A leg axle slides under an ironing board, and this link ties it to a friction lock at any height. Take the axle's centre as datum. The axle is 7.94 mm thick and turns in the link; there is 29 mm between the legs there, which loose collars fill up. With the board folded, the lock plate is 392 mm away and a guide's far face 416.5 mm away, both on the link's axis. The link then moves up to 319 mm further through them and must never leave them. The plate's hole is 8.3 mm and has to bite after a tilt of about 8 degrees; the guide's hole is 8.6 mm. The pull reaches 422 N, and the biting plate adds up to 8.5 N·m of bending in the vertical plane. During assembly the free end has to find plate, spring and guide unseen. It runs ungreased, indoors with some steam; 200,000 a year.

The bite angle fixes the diameter: 7.938 mm in an 8.3 mm hole 1.9 mm long locks at 8.3 degrees. Bending then sets the steel. 8.5 N·m on a 49 mm³ section is about 175 MPa, so I choose S355 bar, zinc plated.

A welded or screwed eye would be another piece, so I press the end of the bar flat and pierce it. The flat is 3.2 mm thick and 15.6 mm high, standing upright, in the plane of the bending. The 8.3 mm hole leaves about 21 mm² beside it, so 422 N makes 20 MPa. There are 13 mm from the hole's centre to the end, about one and a half holes, which keeps the piercing from bulging it.

The bar ends 424.5 mm from the axle, 8 mm past the guide when folded. A 2 mm chamfer on the tip leads it through the three holes.

The model, in CadQuery:

```python
"""Control rod. Along z from its eye, which is the origin. The point finds plate, spring and guide."""

from math import acos, atan2, cos, degrees, hypot, radians, sin, sqrt, tan
import cadquery as cq

leg_d = 19.05
pivot_y = -478
outer_upper, outer_lower, inner_lower = 408, 720, 672  # pivot to hinge, and pivot to the feet; the longer pair reaches under the nose
sleeve_d = 14.287
play = 0.4
rail_t = 0.76
brace_w = 40
brace_h = 8.5
rod_d, rod_past, rod_point = 7.938, 8, 2
eye_l, eye_end, eye_hole = 26, 13, 8.3  # the rod's end is pressed flat and pierced
plate_t = 1.9
plate_hole = 8.3
hook_back = 13
lever_d = 6.35
lever_in = 10
finger_l = 16
finger_lean = -12
finger_gap = 4.5
inner_upper = outer_upper * inner_lower / outer_lower  # the pivot divides both pairs alike, so the top stays level
uppers = (outer_upper, inner_upper)
folded = (leg_d + sleeve_d) / 2 * outer_upper / sum(uppers)  # the pivot's depth under the axles when the outer legs lie on the sleeves
axle_y = pivot_y - sqrt(inner_upper**2 - folded**2)
brace_z = -rail_t - brace_h
eye_t, eye_w, eye_blend = 0.4 * rod_d, 1.96 * rod_d, 1.2 * rod_d
plate_y = pivot_y + hook_back  # the slot's edge, on which the plate rocks
cock = degrees(acos(rod_d / hypot(plate_hole, plate_t)) - atan2(plate_t, plate_hole))  # both edges of the hole bite the rod
lever_z = brace_z - play - lever_d / 2


def finger_tip(turn):
    """Where the finger's bearing edge lies from the lever's axis."""
    a = radians(finger_lean + turn)
    return cq.Vector(
        0,
        lever_d / 2 * cos(a) + finger_l * sin(a),
        lever_d / 2 * sin(a) - finger_l * cos(a),
    )


lever_y = plate_y - finger_gap + (lever_z + finger_tip(0).z - brace_z) * tan(radians(cock)) - finger_tip(0).y
brace_y0 = lever_y - lever_in
brace_y1 = brace_y0 + brace_w
rod_l = brace_y1 + rod_past - axle_y

neck = eye_l - eye_end
eye_flat = (eye_w - eye_t) / 2


def eye_profile(z):
    """The flattened end's outline, long in y."""
    return (
        cq.Workplane("XY", origin=(0, 0, z))
        .moveTo(eye_t / 2, -eye_flat)
        .lineTo(eye_t / 2, eye_flat)
        .threePointArc((0, eye_w / 2), (-eye_t / 2, eye_flat))
        .lineTo(-eye_t / 2, -eye_flat)
        .threePointArc((0, -eye_w / 2), (eye_t / 2, -eye_flat))
        .close()
    )


blend = eye_profile(neck).workplane(offset=eye_blend).circle(rod_d / 2).loft()
eye = eye_profile(-eye_end).extrude(eye_l)
rod = (
    cq.Workplane("XY", origin=(0, 0, neck + eye_blend))
    .circle(rod_d / 2)
    .extrude(rod_l - neck - eye_blend)
    .faces(">Z")
    .edges()
    .chamfer(rod_point)
)
hole = cq.Workplane("YZ").circle(eye_hole / 2).extrude(rod_d / 2, both=True)

result = blend.union(eye).union(rod).cut(hole)
```
